- What it does: forms the upright front of a benchtop robot's nose, below a sloping control panel, and holds the mains switch and two sockets that are plugged by hand.
- Datum: middle of the plate's foot on its front face; x right, y up.
- End cheeks: inner faces at x = ±238, with M3 screws crossing them 26 mm behind the front face at y = 16 and 44.
- Floor tray, directly under the foot: M4 screws from below at x = -150, 50 and 150, 13.5 mm behind the face.
- Control panel: its lower edge hangs just in front of the face and ends at y = 50.5. No gap may show there.
- Mains switch: snaps into 28.5 x 22 mm at (-212, 19).
- D-sub sockets, fitted from behind: 15-way at (84, 26), 9-way at (165, 26).
- Earth: the plate carries the mains switch, so an earth wire from the floor tray is bolted to an M4 weld stud on its back, at (-150, 40).
- Quantity: 200 a year.

The plate is held at its foot and both ends, so that nothing has to fasten its top edge.

- 1.5 mm steel, laser-cut, bent and powder-coated. All bends are square and go the same way, to the rear.
- The face is 58 mm high. It tucks 7.5 mm up behind the control panel's edge, which hides the joint and allows for bending tolerance.
- A bottom flange 22 mm deep has three 5.4 mm holes for clinch nuts, which take the tray's screws.
- A tab 46 mm high and 32 mm deep at each end lies flat against the cheek. Two 3.4 mm holes in each, 28 mm apart, stop the plate from turning when a plug is pushed in.
- Reliefs part the tabs and the flange from the face, so each bend ends cleanly.
- The D-sub openings are 28.8 and 20.5 wide by 11.4 mm high, the standard cut-outs for rear mounting. They let the plug's shell in.
- The earth stud is a bought piece and is not in the model. It is welded on before coating, and its thread and the sheet under its 12 mm washer are masked from the powder, which would insulate the joint.

The model, in FreeCAD:

```python
"""Front plate."""

import math
import FreeCAD as App
import Part
from FreeCAD import Vector

PX = Vector(1, 0, 0)
NX = Vector(-1, 0, 0)
PY = Vector(0, 1, 0)
PZ = Vector(0, 0, 1)
DOWN = Vector(0, 0, -1)
SIDES = (1, -1)
CLEAR = {3: 3.4, 4: 4.5, 5: 5.5, 6: 6.6, 8: 9}  # ISO 273, medium
CLINCH_HOLE = {3: 4.2, 4: 5.4}


def clearance(m, places, way, depth):
    return places, way, CLEAR[m], depth


SHEET = 1.5
BEND_R = 1.5
TRAY_END_X = (-150, 50, 150)
TRAY_FRONT_Y = -23
NOSE_W = 476
RELIEF_W = 1.5
RELIEF_D = 4
FRONT_Y, FRONT_H, FRONT_FLANGE_W, FRONT_FLANGE_D = -36.5, 58, 440, 22
FRONT_TAB_Z, FRONT_TAB_SCREWS = (8, 54), (16, 44)  # above the plate's foot
FRONT_TAB_D, FRONT_TAB_SCREW = 32, 26  # behind its face
ROCKER_AT, ROCKER_CUT = (-212, 19), (28.5, 22)  # from the middle of the plate's foot
PENDANT_AT, SERIAL_AT = (84, 26), (165, 26)
DSUB = {9: (25, 16.9), 15: (33.3, 25.2), 25: (47, 38.9)}  # IEC 60807-3: screw spacing, shell width
DSUB_TAPER = 10
DSUB_R = 2
DSUB_CUT_MORE, DSUB_CUT_H = 3.6, 11.4  # the standard cut-outs for rear mounting, 20.5, 28.8 and 42.5 wide, let the plug's shell in
FRONT_HOLES = {
    "socket": clearance(3, [(x + s * DSUB[ways][0] / 2, y, 0) for ways, (x, y) in ((15, PENDANT_AT), (9, SERIAL_AT)) for s in SIDES], DOWN, SHEET),
    "tray nut": ([(x, 0, FRONT_Y - TRAY_FRONT_Y) for x in TRAY_END_X], PY, CLINCH_HOLE[4], SHEET),
    "right cheek": clearance(3, [(NOSE_W / 2, y, -FRONT_TAB_SCREW) for y in FRONT_TAB_SCREWS], NX, SHEET),
    "left cheek": clearance(3, [(-NOSE_W / 2, y, -FRONT_TAB_SCREW) for y in FRONT_TAB_SCREWS], PX, SHEET),
}


def outline(corners, u=PX, v=PY):
    """A flat face through corners (u, v) or (u, v, radius), along the directions u and v."""
    points = [u * c[0] + v * c[1] for c in corners]
    runs = []  # where the outline enters and leaves each corner, and its arc
    for i, corner in enumerate(corners):
        p = points[i]
        if len(corner) < 3:
            runs.append((p, p, None))
            continue
        radius = corner[2]
        back = (points[i - 1] - p).normalize()
        ahead = (points[(i + 1) % len(points)] - p).normalize()
        half = back.getAngle(ahead) / 2
        start = p + back * (radius / math.tan(half))
        end = p + ahead * (radius / math.tan(half))
        middle = p + (back + ahead).normalize() * (radius / math.sin(half) - radius)
        runs.append((start, end, Part.Arc(start, middle, end).toShape()))
    edges = []
    for i, (start, end, arc) in enumerate(runs):
        if arc:
            edges.append(arc)
        edges.append(Part.LineSegment(end, runs[(i + 1) % len(runs)][0]).toShape())
    return Part.Face(Part.Wire(edges))


def both_sides(half):
    """Corners on the side of +u, followed by their mirror images."""
    return half + [(-c[0], *c[1:]) for c in reversed(half)]


def drill(part, *groups):
    """Cuts groups of holes into the part."""
    drills = [
        Part.makeCylinder(d / 2, depth, Vector(*place), way)
        for places, way, d, depth in groups
        for place in places
    ]
    return part.cut(drills)


def angle_section(leg_u, leg_v, u_dir, v_dir, thick=SHEET, radius=BEND_R):
    """Sheet with one square bend; its outer corner is the origin, and the legs' signs give their ways."""
    u, v = math.copysign(thick, leg_u), math.copysign(thick, leg_v)
    return outline([(0, 0, radius + thick), (leg_u, 0), (leg_u, v), (u, v, radius), (u, leg_v), (0, leg_v)], u_dir, v_dir)


def dsub_shape(half, high):
    lean = 2 * high * math.tan(math.radians(DSUB_TAPER))
    return outline(both_sides([(half - lean, -high, DSUB_R), (half, high, DSUB_R)]))


def dsub_cutout(ways, at):
    """Its width is measured over the rounded corners."""
    tip = DSUB_R / math.tan(math.radians(45 - DSUB_TAPER / 2)) - DSUB_R
    shape = dsub_shape((DSUB[ways][1] + DSUB_CUT_MORE) / 2 + tip, DSUB_CUT_H / 2)
    return shape.translated(Vector(*at, 0)).extrude(DOWN * SHEET)


def flanged_face(width, height, flange_w):
    """The flat face of a panel above its bottom flange, with a relief at each end of the bend."""
    edge = flange_w / 2
    return both_sides([(edge, BEND_R + SHEET), (edge, RELIEF_D), (edge + RELIEF_W, RELIEF_D), (edge + RELIEF_W, 0), (width / 2, 0), (width / 2, height)])


def end_tabs(part, middle, width, depth):
    """Two tabs, folded square behind the ends of a panel, between reliefs."""
    for s in SIDES:
        relief_h = width + 2 * RELIEF_W
        relief = Part.makeBox(2 * RELIEF_D, relief_h, SHEET, Vector(s * NOSE_W / 2 - RELIEF_D, middle - relief_h / 2, -SHEET))
        section = angle_section(-s * RELIEF_D, -depth, PX, PZ)
        tab = section.translated(Vector(s * NOSE_W / 2, middle - width / 2, 0)).extrude(PY * width)
        part = part.cut(relief).fuse(tab)
    return part


plate = outline(flanged_face(NOSE_W, FRONT_H, FRONT_FLANGE_W)).extrude(DOWN * SHEET)
rocker = Part.makeBox(*ROCKER_CUT, SHEET, Vector(ROCKER_AT[0] - ROCKER_CUT[0] / 2, ROCKER_AT[1] - ROCKER_CUT[1] / 2, -SHEET))
plate = plate.cut([rocker, dsub_cutout(15, PENDANT_AT), dsub_cutout(9, SERIAL_AT)])

flange = angle_section(RELIEF_D, -FRONT_FLANGE_D, PY, PZ)
flange = flange.translated(Vector(-FRONT_FLANGE_W / 2, 0, 0)).extrude(PX * FRONT_FLANGE_W)
plate = plate.fuse(flange).removeSplitter()

plate = end_tabs(plate, sum(FRONT_TAB_Z) / 2, FRONT_TAB_Z[1] - FRONT_TAB_Z[0], FRONT_TAB_D).removeSplitter()
plate = drill(plate, *FRONT_HOLES.values())

result = plate
Part.show(result)
```
